Right half of a walking toy tiger's body; 200,000 a year. Datum: mid-plane y = 0, x to the tail, z up, mm.
- Left half: meets at y = 0; 2.3 screws from the right at (30.5, 85.5), (69.5, 73.5), (73.5, 31), (−15.5, 28.5), into 4.6 bosses reaching 1.2 past the seam.
- Gearbox: 2.6 peg at (57.2, 70); screw boss at (31.8, 30.8), ending at y 28.3.
- Front hip post: 8.6, orbits (−3, 44.2) at radius 2.5.
- Rear hip journal: 7.4, turns at (59.5, 41).
- Leg links, inside the flank at y 20 to 22.9: the front post's carrier, 7.8 wide, slides and swings on a guide pin at (−3, 52.5); the rear journal's rocker, 7.4 wide with a 10 hub, swings about the rear hip. The shell stops both when a leg is forced.
- Legs begin at y 25.6.
- Head: 20 neck through (−4.6, 70.2), 37° forward, flanged both sides.
- Collar: stands on the deck round the neck; two keys, 3 wide and 1.6 thick, enter the deck at the seam, at (26.1, 93.4) and (−35.3, 47).
- Backpack foot: 31 wide, two 4.2 holes at (45.3, 85.9) and (56.5, 84.2).
- Hose: soft, snaps in from outside by two pegs: 5 with a 6.6 head at (27, 72.6), 3 with a 3.9 head at (48.8, 83.8).
- Tail: 7 neck, flanged, leaning 43° rearward, at (79.6, 75.8).
- Chest dome: 23, facing forward and 32° down, at (−30.3, 33).
- Speaker: 27, rim 2.3, at (81, 52), facing rearward.
- Cell bay and its door, through the belly: x 3.2 to 60.9, 46.2 wide; the door's tongue, 20.6 wide, runs to x 67.9.
- Switch: 3 mm square knob through the belly at x −6, slides 3 mm across the seam.
- Indoors; dropped, splashed.

Nearly every neighbour has a flange or a foot, so the half shell is shaped to trap them at the seam when the two halves close. Only the gearbox gets a screw of its own.

It is injection moulded in ABS, which takes knocks and tapping screws, and drawn sideways with walls of about 1.5 mm. Openings for neck, tail, dome and door are cut at the seam, so they need no slides.

The flank steps in to y = 24.8 at the hips, 0.8 mm clear of the legs. The front hole is 14.4 mm: the post sweeps 8.6 + 5 = 13.6 mm. The rear hole is 7.8 mm and serves as the journal's outer bearing.

At the four seam screws, 7.4 mm tubes hide the heads in 5 mm wells. Each tube has a 4.8 mm nest, 1.2 mm deep, for the opposite boss, which lines up the halves. Two ribs take the speaker's rim, and two 4 mm pins enter the backpack's foot.

The model, in FreeCAD:

```python
"""Torso right."""

import math

import FreeCAD as App
import Part
from FreeCAD import Vector


def sin(degrees):
    return math.sin(math.radians(degrees))


def cos(degrees):
    return math.cos(math.radians(degrees))


def tan(degrees):
    return math.tan(math.radians(degrees))


def toward(at, distance, angle):
    return (at[0] + distance * cos(angle), at[1] + distance * sin(angle))


def leaning(at, angle):
    """A placement at (x, z) in the middle of the toy, whose normal leans from upright toward the tail."""
    return App.Placement(Vector(at[0], 0, at[1]), App.Rotation(Vector(0, 1, 0), angle))


WALL = 1.5
THIN_WALL = 1.3
DRAFT, BORE_DRAFT, SKIN_DRAFT = 0.7, 0.55, 1.5
LINE_DEPTH = 0.35
LINE_WIDTH = 0.8
CLEAR_D = 2.6
HEAD_ROOM_D = 5.0
BOSS_D, TUBE_D, SPIGOT, SEAT = 4.6, 7.4, 1.2, 1.5  # a boss nests in the tube opposite
CRANK = (-3, 44.2)
THROW = 2.5
GUIDE = (CRANK[0], CRANK[1] + 8.3)
AXLE = (59.5, 41)
ARM = 7.3
BAR_LENGTH = 62.6
PLAY = 0.25
LINK_Y = (20, 22.9)
POST_D = {"front": 8.4, "rear": 7.2}
CARRIER_WIDTH, ROCKER_WIDTH, ROCKER_LENGTH, ROCKER_HUB = 7.8, 7.4, 12, (10, 1.4)  # the hub: its diameter, and its rise above the axle
STOP_GAP, STOP_SIZE, FRONT_STOP = 0.3, (5, 3), 7.5  # stops for a forced leg; the front ones end so far above the guide pin
CASE_HALF = 10.5
CASE_REAR = 68
CHIN = 24.4
BAY_X = (3.2, 60.9)
BAY_HALF = 23.1
CASE_LUG, LUG_HALF, LUG_PEG_D = (57.2, 70), 2.5, 2.6
SWITCH = (-6, CHIN + THIN_WALL + 0.1)
SWITCH_TRAVEL = 3
KNOB = 3
TORSO = [(64, 82.5, 64, 21.3, 29.5, 2.3, 3.6, 0.46), (54, 84.5, 46, 20.7, 33, 2.3, 5, 0.43), (47, 85.5, 23, 20.7, 34, 2.3, 5, 0.42), (42, 87, 1, 20.7, 35, 2.3, 4.3, 0.43),
         (38.5, 88.5, -16, 22.5, 35.5, 2.35, 2.9, 0.46), (35, 90.5, -27.5, 28.5, 35.5, 2.3, 2.3, 0.5), (31.5, 92.5, -34.5, 38, 35.5, 2.1, 2.1, 0.5), (26, 96, -38.5, 47.5, 35.5, 2.1, 2.1, 0.5)]
RUMP, RECESS_FLOOR = 25.5, 24.8
RECESSES = [[(-29, 10), (25, 10), (25, 64.4, 25.5), (-22.5, 64.4, 24.5)], [(38, 10), (92, 10), (75.5, 61, 14), (38, 61, 22)]]
TORSO_LINES = [[(47, 81), (53, 80.3), (58, 79.3)], [(57.5, 80), (55.3, 71), (51.5, 58)], [(74, 54.5), (83, 57.5), (92, 63)]]
TORSO_SCREWS = [(30.5, 85.5), (69.5, 73.5), (73.5, 31), (-15.5, 28.5)]  # from the right flank
WAIST_SCREW, WAIST_BOSS = (31.8, 30.8), 28.3
SPEAKER, SPEAKER_D, SPEAKER_RIM = (81, 52), 27, 2.3
SOUND_SLOTS, SLOT_SIZE = (48.5, 52.8, 57.1), (7.8, 1.1)
DOME, DOME_R, DOME_SKIRT, DOME_LUG = leaning((-30.3, 33), -122), 11.5, 5.6, (6, 14.5, 1.3)
TAIL = leaning((79.6, 75.8), 43)
TAIL_FLANGE_D = 14.5
TAIL_NECK_D = 7
HOSE_FLANGE = (27, 72.6)
HOSE_PEGS, HOSE_FUNNEL = [(5, 6.6), (3, 3.9)], 9  # stem and head, under the flange and at the upper end; the holes' taper
HOSE_PATH = [(28.5, -36, 72), (37.3, -34, 71.8), (44.2, -28.8, 75.8), (48.8, -21, 83.8)]
NECK_LEAN = 37
NECK_AT = (-4.6, 70.2)
NECK_D = 20
NECK = leaning(NECK_AT, -NECK_LEAN)
COLLAR_MOUTH = (37.7, 34.6)
COLLAR_KEY = (1.6, 3, 2.5)
NECK_LUG, NECK_STOP = (12.3, 2), 11  # a lug on the journal meets the deck 11 degrees each way
PACK = leaning((32, 108.9), 9)
FOOT_X = (12.8, 32)
FOOT_HALF = 15.5
FOOT_PINS = (16.7, 28.1)
FOOT_PIN_Z = -20.6
FOOT_PIN_D = 4
PEDESTAL_X, PEDESTAL_TOP, PEDESTAL_HALF = (10, 34.8), -16.6, 19.4


def linkage(crank_angle):
    """The lean of carrier and rocker, for one side."""
    pin = toward(CRANK, THROW, crank_angle)
    span = math.dist(pin, AXLE)
    spread = math.degrees(math.acos((span**2 + ARM**2 - BAR_LENGTH**2) / (2 * span * ARM)))
    rocker = math.degrees(math.atan2(pin[0] - AXLE[0], pin[1] - AXLE[1])) + spread
    return dict(front=math.degrees(math.atan2(GUIDE[0] - pin[0], GUIDE[1] - pin[1])), rear=rocker)


def lean_ends(link):
    """How far a link leans each way over one turn of the crank."""
    leans = [linkage(angle)[link] for angle in range(360)]
    return min(leans), max(leans)


def placed(placement, shape):
    return shape.transformed(placement.toMatrix())


def profile(points, y=0.0):
    """A closed wire in the side plane through (x, z) or (x, z, corner radius)."""
    corners = []
    for a, p, b in zip(points[-1:] + points[:-1], points, points[1:] + points[:1]):
        spot = Vector(p[0], y, p[1])
        if len(p) > 2:
            u = (Vector(a[0], y, a[1]) - spot).normalize()
            v = (Vector(b[0], y, b[1]) - spot).normalize()
            half_angle = u.getAngle(v) / 2
            reach = p[2] / math.tan(half_angle)
            middle = spot + (u + v).normalize() * (p[2] / math.sin(half_angle) - p[2])
            corners.append((spot + u * reach, middle, spot + v * reach))
        else:
            corners.append((spot,))
    edges = []
    for corner, following in zip(corners, corners[1:] + corners[:1]):
        if len(corner) > 1:
            edges.append(Part.Arc(*corner).toShape())
        edges.append(Part.makeLine(corner[-1], following[0]))
    return Part.Wire(edges)


def inset(points, by):
    """An anticlockwise outline moved inward, with its corner radii."""
    out = []
    for a, p, b in zip(points[-1:] + points[:-1], points, points[1:] + points[:1]):
        u, v = Vector(p[0] - a[0], p[1] - a[1], 0).normalize(), Vector(b[0] - p[0], b[1] - p[1], 0).normalize()
        step = (u + v) * (by / (1 + u.dot(v)))
        out.append((p[0] - step.y, p[1] + step.x, *(max(r - math.copysign(1, u.cross(v).z) * by, 0.3) for r in p[2:])))
    return out


def prism(points, near, far, draft=DRAFT):
    """An anticlockwise side outline drawn toward -y from depth near to depth far; it narrows by the draft."""
    first = profile(points, -near)
    if not draft:
        return Part.Face(first).extrude(Vector(0, near - far, 0))
    last = profile(inset(points, abs(far - near) * tan(draft)), -far)
    return Part.makeLoft([first, last], True, True)


def oblong(x0, x1, z0, z1, *radius):
    return [(x0, z0, *radius), (x1, z0, *radius), (x1, z1, *radius), (x0, z1, *radius)]


def block(x0, x1, y0, y1, z0, z1):
    return Part.makeBox(x1 - x0, y1 - y0, z1 - z0, Vector(x0, y0, z0))


def spline(points):
    curve = Part.BSplineCurve()
    curve.interpolate(points)
    return curve.toShape()


def band(points, width, near=-3.0, far=60.0):
    """A curved strip on the side plane, drawn through the piece: a panel line or a raised seam."""
    line = spline([Vector(x, -near, z) for x, z in points])
    spots = [line.getParameterByLength(line.Length * (k / 12)) for k in range(13)]
    left, right = [[line.valueAt(s) + line.tangentAt(s).cross(Vector(0, way * width / 2, 0)) for s in spots] for way in (1, -1)]
    wire = Part.Wire([spline(left), Part.makeLine(left[-1], right[-1]), spline(right), Part.makeLine(right[0], left[0])])
    return Part.Face(wire).extrude(Vector(0, near - far, 0))


def peg(at, d, near, far, draft=DRAFT):
    """A round post or hole at (x, z) from depth near, where it is d across, to depth far; it narrows by the draft."""
    base, way, length = Vector(at[0], -near, at[1]), Vector(0, near - far, 0), abs(far - near)
    if not draft:
        return Part.makeCylinder(d / 2, length, base, way)
    return Part.makeCone(d / 2, d / 2 - length * tan(draft), length, base, way)


def lead_in(at, d, mouth, size):
    """The chamfer at the mouth of a bore that runs on outward."""
    return peg(at, d + 2 * size + 0.2, mouth - 0.1, mouth + size + 0.1, 45)


def turned(points, plane):
    """(radius, height) revolved about the plane's normal."""
    return placed(plane, Part.Face(profile(points)).revolve(Vector(0, 0, 0), Vector(0, 0, 1), 360))


def beyond(plane, level=0.0, draft=1.0):
    """All that lies above a leaning plane; its face falls away from the middle by the draft."""
    tilt = App.Placement(Vector(0, 0, level), App.Rotation(Vector(1, 0, 0), draft))
    return placed(plane * tilt, block(-90, 90, -70, 10, 0, 90))


def clamped_spline(points, start, end):
    """A cubic through the points at even parameters, with the given derivatives at its ends."""
    last = len(points) - 1
    slopes = [start, *[Vector(0, 0, 0)] * (last - 1), end]
    for _ in range(30):
        for i in range(1, last):
            slopes[i] = ((points[i + 1] - points[i - 1]) * 3 - slopes[i - 1] - slopes[i + 1]) * 0.25
    poles = [points[0], points[0] + start * (1 / 3)]
    for i in range(1, last):
        poles.append(points[i] * 2 - points[i + 1] + (slopes[i] * 2 + slopes[i + 1]) * (1 / 3))
    poles += [points[-1] - end * (1 / 3), points[-1]]
    curve = Part.BSplineCurve()
    curve.buildFromPolesMultsKnots(poles, [4, *[1] * (last - 1), 4], [float(k) for k in range(last + 1)], False, 3)
    return curve.toShape()


def arch(row, below):
    """One section of a pillow: a superellipse over the line from (x0, z0) to (x1, z1)."""
    x0, z0, x1, z1, high, full0, full1, crest = row
    a, b, up = Vector(x0, below, z0), Vector(x1, below, z1), Vector(0, -high - below, 0)
    top, lean = a + (b - a) * crest, (b - a).normalize() * (up.Length * tan(SKIN_DRAFT))
    fine = []
    for k in range(401):
        end, inward, full = (a, lean, full0) if k <= 200 else (b, -lean, full1)
        rise, run = (abs(f(k * 0.45)) ** (2 / full) for f in (sin, cos))
        fine.append(top + (end + inward * rise - top) * run + up * rise)
    fine[0], fine[-1] = a, b
    run = [0]
    for p, q in zip(fine, fine[1:]):
        run.append(run[-1] + (q - p).Length)
    points, i = [a], 0
    for k in range(1, 14):
        s = run[-1] * k / 14
        while run[i + 1] <= s:
            i += 1
        points.append(fine[i] + (fine[i + 1] - fine[i]) * ((s - run[i]) / (run[i + 1] - run[i])))
    points.append(b)
    start, end = [(lean + up * way).normalize() * (run[-1] / 14) for way in (1, -1)]
    return Part.Wire([clamped_spline(points, start, end), Part.makeLine(b, a)])


def even(rows, count):
    """Rows at even steps, on curves that pass through the given ones and never overshoot them."""
    steps = [math.hypot((math.dist(a[:2], b[:2]) + math.dist(a[2:4], b[2:4])) / 2, (b[4] - a[4]) / 2) for a, b in zip(rows, rows[1:])]
    rates = [[(v - u) / h for u, v in zip(a, b)] for a, b, h in zip(rows, rows[1:], steps)]
    slopes = [rates[0], *([2 * p * q / (p + q) if p * q > 0 else 0 for p, q in zip(a, b)] for a, b in zip(rates, rates[1:])), rates[-1]]
    out = []
    for i in range(count):
        s, k = i * sum(steps) / (count - 1), 0
        while k < len(steps) - 1 and s > steps[k]:
            s, k = s - steps[k], k + 1
        t, h = s / steps[k], steps[k]
        out.append([(1 + 2 * t) * (1 - t) ** 2 * a + t * (1 - t) ** 2 * h * p + t * t * (3 - 2 * t) * b + t * t * (t - 1) * h * q for a, b, p, q in zip(rows[k], rows[k + 1], slopes[k], slopes[k + 1])])
    return out


def pillow(rows, dome, grow=0.0, count=26, reach=90):
    """Half a sculpted body, rising toward -y from the side plane. Each row is a section: its two ends (x, z, x, z), its height,
    the fullness of each flank and the place of its crest. A dome of that depth closes it before the first row, turning through reach; grow moves the skin outward."""
    grown = []
    for k, row in enumerate(rows):
        before, after = rows[max(k - 1, 0)], rows[min(k + 1, len(rows) - 1)]
        ends = []
        for i in (0, 2):
            way = Vector(0, 0, 0)
            for p, q in ((before, row), (row, after)):
                if p is not q:
                    way = way + Vector(q[i] - p[i], q[i + 1] - p[i + 1], 0).normalize()
            way.normalize()
            out = Vector(row[i] - row[2 - i], row[i + 1] - row[3 - i], 0).normalize()
            normal = Vector(-way.y, way.x, 0) * math.copysign(1, way.x * out.y - way.y * out.x)
            step = out * (grow / out.dot(normal)) if k in (0, len(rows) - 1) else normal * grow
            ends += [row[i] + step.x, row[i + 1] + step.y]
        grown.append((*ends, row[4] + grow, *row[5:]))
    x0, z0, x1, z1, high, full0, full1, crest = grown[0]
    a, b = Vector(x0, z0, 0), Vector(x1, z1, 0)
    middle, out = a + (b - a) * crest, Vector(z0 - z1, x1 - x0, 0).normalize()
    out = out * math.copysign(dome + grow, out.dot(Vector(x0 - grown[1][0], z0 - grown[1][1], 0)))
    full, cap = min(full0, full1), []
    for turn in (reach * max(k, 0.35) / 10 for k in range(10)):
        wide, ahead = sin(turn) / sin(reach), (cos(turn) - cos(reach)) / (1 - cos(reach))
        p, q = (middle + (e - middle) * wide + out * ahead for e in (a, b))
        cap.append((p.x, p.y, q.x, q.y, high * ((1 - cos(turn) ** full) / (1 - cos(reach) ** full)) ** (1 / full), *(2 + (f - 2) * wide**2 for f in (full0, full1)), crest))
    return Part.makeLoft([arch(row, 0.4) for row in even(cap + grown, count)], True, False, False, 8)


def rod(d, start, end, plane):
    """A cylinder along the plane's normal."""
    return placed(plane, Part.makeCylinder(d / 2, end - start, Vector(0, 0, start)))


def depth_of(shape, at):
    """How far a half body reaches from the seam at (x, z)."""
    line = Part.makeLine(Vector(at[0], 0, at[1]), Vector(at[0], -100, at[1]))
    return max(-v.Y for v in line.common(shape).Vertexes)


def near_side():
    return block(-150, 150, -100, 0, -150, 150)


def screw_tube(at, joint=SPIGOT):
    """The tube that a screw's head sinks into, and what is cut from it: the well for the head, and the bore with the boss's nest."""
    well = peg(at, HEAD_ROOM_D, joint + SEAT, 50, -DRAFT)
    return peg(at, TUBE_D, joint - SPIGOT, 50, -DRAFT), [well, peg(at, CLEAR_D, joint - 2, joint + 2, 0), peg(at, BOSS_D + 0.2, joint - 2, joint, 0)]


def torso_form(grow=0.0):
    """Half the torso with its pedestal, neck deck and hip recesses."""
    stand = prism(oblong(PEDESTAL_X[0] - grow, PEDESTAL_X[1] + grow, PEDESTAL_TOP - 15, PEDESTAL_TOP + grow, 2.5 + grow), -0.2, PEDESTAL_HALF + grow, 1.5)
    flank = min(stand.Faces, key=lambda f: f.CenterOfMass.y)
    stand = stand.makeFillet(2.2 + grow, flank.Edges)
    form = pillow(TORSO, RUMP, grow, 30).fuse(placed(PACK, stand)).cut(beyond(NECK, grow))
    return form.cut([prism(inset(recess, grow), RECESS_FLOOR + grow, 45, -2) for recess in RECESSES])


def torso_openings():
    """What opens at the seam: neck and its stop, collar keys, dome, tail, pedestal, cell door, switch and sound slots."""
    key = COLLAR_MOUTH[0] + COLLAR_KEY[0] / 2
    return [
        rod(NECK_D + 2 * PLAY, -WALL - 1, 1, NECK),
        placed(NECK, prism(oblong(NECK_D / 2 - 2, NECK_LUG[0] + 0.5, -WALL - 1, 1), -1, NECK_LUG[0] * sin(NECK_STOP) + NECK_LUG[1] * cos(NECK_STOP))),
        *(placed(NECK, prism(oblong(s - 1, s + 1, -WALL - 0.6, 1), -1, COLLAR_KEY[1] / 2 + 0.15, 0)) for s in (key, -key)),
        rod(2 * DOME_R + 0.3, -DOME_SKIRT - 1, 6, DOME),
        rod(TAIL_NECK_D + 0.3, -4, 3, TAIL),
        placed(PACK, prism(oblong(FOOT_X[0] - 0.4, FOOT_X[1] + 0.4, PEDESTAL_TOP - 3, PEDESTAL_TOP + 2), -1, FOOT_HALF + 0.2)),
        prism(oblong(BAY_X[0] - 0.45, BAY_X[1] + 0.45, 15, 33), -1, BAY_HALF + 0.1),
        prism(oblong(BAY_X[1] - 2, CASE_REAR + 0.4, 15, 27), -1, CASE_HALF + 0.2),
        prism(oblong(SWITCH[0] - KNOB / 2 - 0.3, SWITCH[0] + KNOB / 2 + 0.3, 15, CHIN), -1, (KNOB + SWITCH_TRAVEL) / 2 + 0.3),
        *(prism(oblong(SPEAKER[0] + 3.5, TORSO[0][0] + RUMP + 0.3, z - SLOT_SIZE[1] / 2, z + SLOT_SIZE[1] / 2), -1, SLOT_SIZE[0] / 2) for z in SOUND_SLOTS),
    ]


def leg_stops():
    """Blocks inside the flank, just past each end of a carrier's and a rocker's swing: they take a forced leg's load off bar and crank."""
    stops, (length, width) = [], STOP_SIZE
    for link, at, half, top in (("front", GUIDE, CARRIER_WIDTH / 2, FRONT_STOP), ("rear", AXLE, ROCKER_WIDTH / 2, ROCKER_LENGTH)):
        for way, lean in zip((-1, 1), lean_ends(link)):
            face = way * (half + STOP_GAP)
            stops.append(placed(leaning(at, lean), prism(oblong(*sorted((face, face + way * length)), top - width, top), RECESS_FLOOR, LINK_Y[0] + 0.2)))
    return stops


def waist_well():
    return peg(WAIST_SCREW, HEAD_ROOM_D, WAIST_BOSS + THIN_WALL, 40, -DRAFT)


def hose_ends():
    return [HOSE_FLANGE, HOSE_PATH[-1][::2]]


def hose_catches(room):
    """The depths at which the two holes for the hose open inside."""
    return [depth_of(room, HOSE_FLANGE) - 2.5, PEDESTAL_HALF - WALL]


def torso_half():
    """What both halves have, drawn as the left one."""
    room, (x, z) = torso_form(-WALL), SPEAKER
    catches = hose_catches(room)
    speaker_axis = leaning(SPEAKER, 90)
    fittings = []
    for front in (x + 0.25, x - SPEAKER_RIM - 0.15 - THIN_WALL):  # the speaker's rim slides between two ribs
        fittings.append(prism(oblong(front, front + THIN_WALL - 0.1, z - 10, z + 10), 5, 26, -BORE_DRAFT).cut(rod(SPEAKER_D - 4, -6, 3, speaker_axis)))
    for level in (z - 8, z + 8):
        fittings.append(prism(oblong(x - SPEAKER_RIM - 0.6, x + 0.6, level - 0.6, level + 0.6), 5, 26, -BORE_DRAFT).cut(rod(SPEAKER_D + 0.2, -6, 3, speaker_axis)))
    fittings.append(placed(TAIL, prism(oblong(-TAIL_FLANGE_D / 2 + 0.2, TAIL_FLANGE_D / 2 - 0.2, -2.2, 3), -1, 18, -DRAFT)))
    fittings.append(peg(CASE_LUG, BOSS_D + 0.2, LUG_HALF + 0.1, 34, -DRAFT))
    fittings.append(peg(WAIST_SCREW, TUBE_D, WAIST_BOSS - 1.5, 36, -DRAFT))
    fittings.append(peg(HOSE_FLANGE, HOSE_PEGS[0][0] + 2.6, catches[0], 40, -DRAFT))
    fittings.append(placed(DOME, prism(oblong(-DOME_LUG[0] / 2 - 1.2, DOME_LUG[0] / 2 + 1.2, -DOME_SKIRT - 1.2, -DOME_SKIRT + DOME_LUG[2] + 1.2), DOME_R, 24, -DRAFT)))
    for at in FOOT_PINS:  # the backpack's pins, webbed to the pedestal's roof
        fittings.append(placed(PACK, peg((at, FOOT_PIN_Z), FOOT_PIN_D, FOOT_HALF - 1.4, PEDESTAL_HALF, -DRAFT)))
        fittings.append(placed(PACK, peg((at, FOOT_PIN_Z), FOOT_PIN_D, FOOT_HALF - 1.4, FOOT_HALF - 2.1, 35)))
        fittings.append(placed(PACK, prism(oblong(at - 1.5, at + 1.5, FOOT_PIN_Z, PEDESTAL_TOP - 0.5), FOOT_HALF + 0.3, PEDESTAL_HALF, -DRAFT)))
    fittings += leg_stops()
    fittings.append(peg(AXLE, ROCKER_HUB[0] + 1, RECESS_FLOOR, LINK_Y[1] + 0.15))  # thrust ring for the rocker's hub

    half = torso_form()
    line_floor = torso_form(-LINE_DEPTH)
    half = half.cut([band(line, LINE_WIDTH).cut(line_floor) for line in TORSO_LINES])
    half = half.cut(room.cut(fittings))
    half = half.fuse(turned([(0, -1.9), (TAIL_FLANGE_D / 2 - 0.6, -1.7), (TAIL_FLANGE_D / 2 - 0.6, 0.1), (0, 0.4)], TAIL))  # the tail's seat
    half = half.common(near_side())
    half = half.cut(torso_openings())
    half = half.cut(peg(CRANK, POST_D["front"] + 2 * THROW + 1, 20, 28, 0))
    half = half.cut([peg(AXLE, ROCKER_WIDTH + 0.4, 20, 28, 0), lead_in(AXLE, ROCKER_WIDTH + 0.4, LINK_Y[1] + 0.15, size=0.3)])  # the rear leg's outer bearing
    for at, catch, (stem, _) in zip(hose_ends(), catches, HOSE_PEGS):  # the holes open out like funnels, for the soft heads
        half = half.cut([peg(at, stem, catch - 1, catch + 1, 0), peg(at, stem, catch + 0.8, catch + 7, -HOSE_FUNNEL)])
    half = half.cut([waist_well(), peg(WAIST_SCREW, CLEAR_D, 24, 30, 0), peg(WAIST_SCREW, BOSS_D + 0.3, 24, WAIST_BOSS, 0)])
    half = half.cut(peg(CASE_LUG, LUG_PEG_D + 0.2, 0, depth_of(room, CASE_LUG) - 1.5, BORE_DRAFT))
    half = half.cut(placed(DOME, prism(oblong(-DOME_LUG[0] / 2 - 0.15, DOME_LUG[0] / 2 + 0.15, -DOME_SKIRT - 0.15, -DOME_SKIRT + DOME_LUG[2] + 0.15), 10, DOME_LUG[1] + 0.3)))
    return half.removeSplitter()


shell = torso_half()
tube_limit = torso_form(-WALL / 2)
for at in TORSO_SCREWS:
    tube, bores = screw_tube(at)
    shell = shell.fuse(tube.common(tube_limit)).cut(bores)

result = shell.removeSplitter().mirror(Vector(0, 0, 0), Vector(0, 1, 0))
Part.show(result)
```
